- Turns the lead screw that lifts a camera launcher.
- Datum: the gear's rear face, measured forward along the screw.
- Driven by a 20-tooth pinion, module 1, 20 degrees, at 27 mm centres; reduction 1.7 to 1.
- The screw's end is a 5.94 mm square that finishes at a shoulder 6.95 mm forward. An M3 screw with a 9 mm washer clamps from behind.
- A thrust bearing washer, 8 mm bore and 15.8 mm outside, starts at 7 mm. It needs 0.05 mm of end play.
- Round that washer is a separately turning sleeve, 16.4 mm bore, whose end is also at 7 mm; do not touch it.
- Torque up to 1.2 N m. When the drive runs onto its stop, the gear passes 1,400 N into the thrust washer.
- Greased, in dry gas. One per crawler, 120 a year.

The pinion has 20 teeth, so 1.7 to 1 at 27 mm centres gives 34 teeth. The tooth force is only 1.2 / 0.017 = 71 N, about 32 MPa of bending on a 6 mm face. The teeth decide little.

What shapes the part is the thrust. The toothed disc must clear the sleeve, yet something must reach the bearing washer in the middle of it. A 14 mm hub, only 0.95 mm high, does that. It ends 0.05 mm short of the washer, which is the end play asked for, and leaves 1 mm between disc and sleeve. At 1,400 N the hub presses on the washer with about 13.5 MPa.

A broached 6 mm square carries the torque without a key. I turn and broach the blank from 42CrMo4, then hob it. The steel is stronger than the loads need, but it wears well under grease and the part is small.

The model, in FreeCAD:

```python
"""Lift gear. z runs forward along the screw; the gear's rear face, the brief's datum, lies at z = 272."""

import FreeCAD as App
import Part
from FreeCAD import Vector
from math import acos, cos, degrees, pi, radians, sin, tan

NOSE_M = 1
LIFT_TEETH = 34
LIFT_GEAR_X = (272, 278)
WEB_X, THRUST_T = (284, 289), 5  # the web inside the sleeve, with a thrust bearing on each side of it; the thickness of each bearing
Z = Vector(0, 0, 1)


def polar(r, angle):
    return r * cos(radians(angle)), r * sin(radians(angle))


def spur(module, teeth, z, backlash=0.08, shift=0, addendum=1):
    """The face of a 20 degree involute gear at height z, with a tooth on +x."""
    pitch_r = module * teeth / 2
    base, root, tip = pitch_r * cos(radians(20)), pitch_r + (shift - 1.25) * module, pitch_r + (shift + addendum) * module
    thick = module * (pi / 2 + 2 * shift * tan(radians(20))) - backlash
    involute = lambda r: tan(acos(base / r)) - acos(base / r)
    half = lambda r: degrees(thick / 2 / pitch_r + involute(pitch_r) - involute(max(r, base)))
    foot, edges = max(base, root), []
    for k in range(teeth):
        at = lambda r, way, step=0: Vector(*polar(r, (k + step) * 360 / teeth + way * half(r)), z)
        if foot > root:
            edges.append(Part.LineSegment(at(root, -1), at(foot, -1)).toShape())
        edges.append(Part.Arc(at(foot, -1), at((foot + tip) / 2, -1), at(tip, -1)).toShape())
        edges.append(Part.Arc(at(tip, -1), at(tip, 0), at(tip, 1)).toShape())
        edges.append(Part.Arc(at(tip, 1), at((foot + tip) / 2, 1), at(foot, 1)).toShape())
        if foot > root:
            edges.append(Part.LineSegment(at(foot, 1), at(root, 1)).toShape())
        edges.append(Part.Arc(at(root, 1), at(root, 0, 0.5), at(root, -1, 1)).toShape())
    return Part.Face(Part.Wire(edges))


def cylinder(d, z):
    """A cylinder on the z axis between two heights."""
    return Part.makeCylinder(d / 2, abs(z[1] - z[0]), Vector(0, 0, min(z)))


def square(flats, z, length):
    return Part.makeBox(flats, flats, length, Vector(-flats / 2, -flats / 2, z))


GEAR_SEAT = WEB_X[0] - THRUST_T - 0.05  # the lead screw's shoulder leaves that much end play

rear, front = LIFT_GEAR_X
gear = spur(NOSE_M, LIFT_TEETH, rear).extrude(Z * (front - rear))
gear = gear.fuse(cylinder(14, (front, GEAR_SEAT))).removeSplitter()
gear = gear.cut(square(6, rear, 10))

result = gear
Part.show(result)
```
